Background: a carry handle is held at each end by one 2.9 mm screw, driven from inside a suitcase's plastic wall into a metal post that comes through from outside.

Requirements:
- The wall is polypropylene, 3 mm thick and flat here.
- The post's hole in it is 6.2 mm wide; the screw's head is only 5.5 mm. The post ends 0.2 mm below the wall's inner face.
- A 4 mm plastic peg comes through the wall 17 mm from the screw and stands 1 mm out of it.
- Lifting the case pulls on the post with up to 149 N, mostly along the wall and about 6 mm above it, so the post also pries.
- Damp clothes may touch the part.
- Two per case, 60,000 a year.

Without something under it, the screw's head would pass straight through the 6.2 mm hole. A plate with a 3.2 mm hole stops it, and because the post ends short of the wall's face, the screw clamps the wall and not just the post.

The pull also tries to tip the post, so the plate is long: 36 × 14 mm, which spreads the prying over the plastic. It is 1 mm thick, so the peg ends flush with it. A second hole, 4.2 mm wide, takes the peg and keeps the plate from turning while the screw is driven.

Galvanised sheet needs no plating afterwards. One die pierces and blanks it, and tumbling takes off the burrs. The corners are rounded by 4 mm, because hands and clothes come near.

The model, in CadQuery:

```python
"""Backing plate."""

import cadquery as cq

CAP_CLEAR = 3.2
POST_X = 9
SEAT_PEG_X = -8
SEAT_PEG_D = 4
PLATE, PLATE_R = (36, 14, 1), 4
PLATE_HOLES = [(POST_X, CAP_CLEAR), (SEAT_PEG_X, SEAT_PEG_D + 0.2)]

plate = (
    cq.Workplane("XY")
    .center((POST_X + SEAT_PEG_X) / 2, 0)
    .rect(*PLATE[:2])
    .extrude(PLATE[2])
    .edges("|Z")
    .fillet(PLATE_R)
)
for x, d in PLATE_HOLES:
    plate = plate.cut(cq.Workplane("XY").center(x, 0).circle(d / 2).extrude(PLATE[2]))

result = plate
```
